- Hangs a 48 g lidar under a robot's cover and keeps it from dropping out of its sealed hole.
- Datum: the lidar's axis, in the plane of its underside; y toward the rear.
- Lidar: 38.6 mm square, M2.5 threads at (−14, −14), (14, −14) and (0, 15). Its lead leaves downward in the middle, 2 mm thick.
- Cover: four bosses, 8 mm across, with M3 threads at (±25, ±12). They end in the same plane as the lidar's underside.
- The battery's face is 22.5 mm behind the axis.
- Inside the sealed body; vibration from driving.
- 150 needed a year.

Bosses and lidar end in one plane, so a flat plate joins them and nothing needs folding. It is laser-cut from 1.5 mm 5052 and tumbled to take off the burrs.

The outline is 60 × 40 mm. That leaves 5 mm from the cover's screws to the ends, and 2.5 mm to the battery behind. The corners have a radius of 5 mm.

Four holes of 3.4 mm take the M3 screws and three of 2.9 mm the lidar's M2.5 screws, all with clearance, so the lidar can centre itself in its hole before the plate is tightened. A 16 mm hole in the middle lets the lead out without a sharp bend against the plate's edge. The lidar's weight is half a newton, so strength decides nothing here.

CAD program (CadQuery, mm):

```python
"""Lidar bracket. z points up from its underside, which lies 1.5 below the datum, the lidar's underside."""

import cadquery as cq

CLEAR = {2: 2.4, 2.5: 2.9, 3: 3.4, 4: 4.5}
LIDAR_SCREWS = [(-14, -14), (14, -14), (0, 15)]
BRACKET, BRACKET_SCREWS = (60, 40, 1.5), [(x, y) for x in (-25, 25) for y in (-12, 12)]

result = (
    cq.Workplane("XY")
    .box(*BRACKET, centered=(True, True, False))
    .edges("|Z")
    .fillet(5)
    .cut(cq.Workplane("XY").pushPoints(BRACKET_SCREWS).circle(CLEAR[3] / 2).extrude(BRACKET[2]))
    .cut(cq.Workplane("XY").pushPoints(LIDAR_SCREWS).circle(CLEAR[2.5] / 2).extrude(BRACKET[2]))
    .cut(cq.Workplane("XY").circle(8).extrude(BRACKET[2]))
)
```
